A 100 W servo motor stands upright in a robot's arm, and its belt is tensioned by shifting the motor 1.5 mm either way. Needed is the piece that carries it on three posts, 3,000 times a year. From the motor's axis, with x along the belt toward the large pulley, the posts stand at (-27, -10), (14, -26) and (24, 27). They are 8.4 mm across, level, and threaded M4. The motor has a 40 mm square flange, 5 mm thick, a 30 mm pilot, and two M4 x 10 screws from above on a 46 mm circle at 45° and 225°. The belt runs 13 mm below the post tops and pulls with about 60 N at peak, besides its tension. Level with the post tops hangs a brake, 39 mm across, at (14.9, 51.8), and the 5.5 mm head of one of its screws at (4.9, 29.9). These are their places in mid-travel: the brake hangs from a second motor, which shifts up to 1.5 mm either way along its own belt, at -24.5° to x.

The piece can be flat, so it is laser-cut from 4 mm DC01, tapped and zinc plated, with no tool to pay for. DC01 is normally rolled only up to 3 mm, so unless the mill agrees to 4 mm, pickled hot-rolled DD11 must be ordered instead. The motor's screws reach 5 mm past its flange and so use the full 4 mm of thread, nearly six pitches.

Three slots, 4.5 mm wide with 3 mm of travel, all run along the belt, so the motor moves straight as it is tensioned. Three M4 screws at about 3 kN each then hold it by friction with 3 × 3,000 × 0.15 = 1,350 N, far above the belt's pull.

The outline follows the posts. Between the left side and the ear at (24, 27) its edge drops back to y = 21, which keeps it more than 5 mm from the brake's screw head. The ear's upper edge slopes down toward the brake, to a corner at (17.5, 30.5). A level edge at y = 32.5 would pass the brake by only 0.3 mm, and by almost nothing with the motor pushed fully back. If the brake's motor were then pushed fully forward, as when its belt is fitted, ear and brake would overlap by 0.8 mm. The lower corner leaves 0.9 mm to the brake at worst, and 1.9 mm of steel beside the slot. The gap must still be checked when either belt is tensioned. The 30.4 mm hole passes the motor's pilot.

CAD program (build123d, mm):

```python
"""Roll motor plate."""

import math
from types import SimpleNamespace as Sizes
from build123d import *

CLEAR = {2.5: 2.9, 3: 3.4, 4: 4.5, 5: 5.5, 6: 6.6, 8: 9}
MOTOR_100 = Sizes(side=40, length=62, flange=5, pilot=30, pilot_h=2.5, circle=46, screw=4, screws=2, shaft=8, journal=10, out=25, key=0, bearing=19, stator=34, rotor=17, board_z=37, wire=1.4)
MOTOR_PLATE_T, SLOT_TRAVEL = 4, 3
ROLL_EARS = [(-27, -10), (14, -26), (24, 27)]
CUT = Mode.SUBTRACT


def polar(r, degrees, about=(0, 0)):
    return about[0] + r * math.cos(math.radians(degrees)), about[1] + r * math.sin(math.radians(degrees))


def circle_of(d, count, first=0, about=(0, 0)):
    return [polar(d / 2, first + 360 * k / count, about) for k in range(count)]


def motor_screws(m):
    return circle_of(m.circle, m.screws, 45)


def outline(points, plane=Plane.XY):
    """A polygon on a plane; a third number rounds that corner."""
    with BuildSketch(plane) as sketch:
        with BuildLine():
            Polyline([p[:2] for p in points], close=True)
        make_face()
        for x, y, r in (p for p in points if len(p) > 2):
            fillet(sketch.vertices().sort_by_distance((x, y, 0))[0], r)
    return sketch.sketch.face()


def height(z):
    return Plane.XY.offset(z)


def drill(plane, points, d, depth):
    """Holes from a plane into the piece that is being built."""
    add([Solid.make_cylinder(d / 2, depth, Plane(plane.from_local_coords(p), z_dir=-plane.z_dir)) for p in points], mode=CUT)


rim = [(31, 32.5), (17.5, 30.5), (11, 21), (-20, 21), (-34, -5), (-34, -16), (-20, -23), (6, -32), (22, -32), (22, 10), (31, 19)]  # the second corner is low, so that the ear clears the brake
ears = ROLL_EARS
m3 = ()

with BuildPart() as plate:
    with BuildSketch():
        add(outline([(x, y, 4) for x, y in rim]))
        with Locations(ears):
            SlotCenterToCenter(SLOT_TRAVEL, CLEAR[4], mode=CUT)
        Circle(MOTOR_100.pilot / 2 + 0.2, mode=CUT)
    extrude(amount=MOTOR_PLATE_T)
    drill(height(MOTOR_PLATE_T), motor_screws(MOTOR_100), 4, MOTOR_PLATE_T)
    if m3:
        drill(height(MOTOR_PLATE_T), m3, 3, MOTOR_PLATE_T)

result = plate.part
```
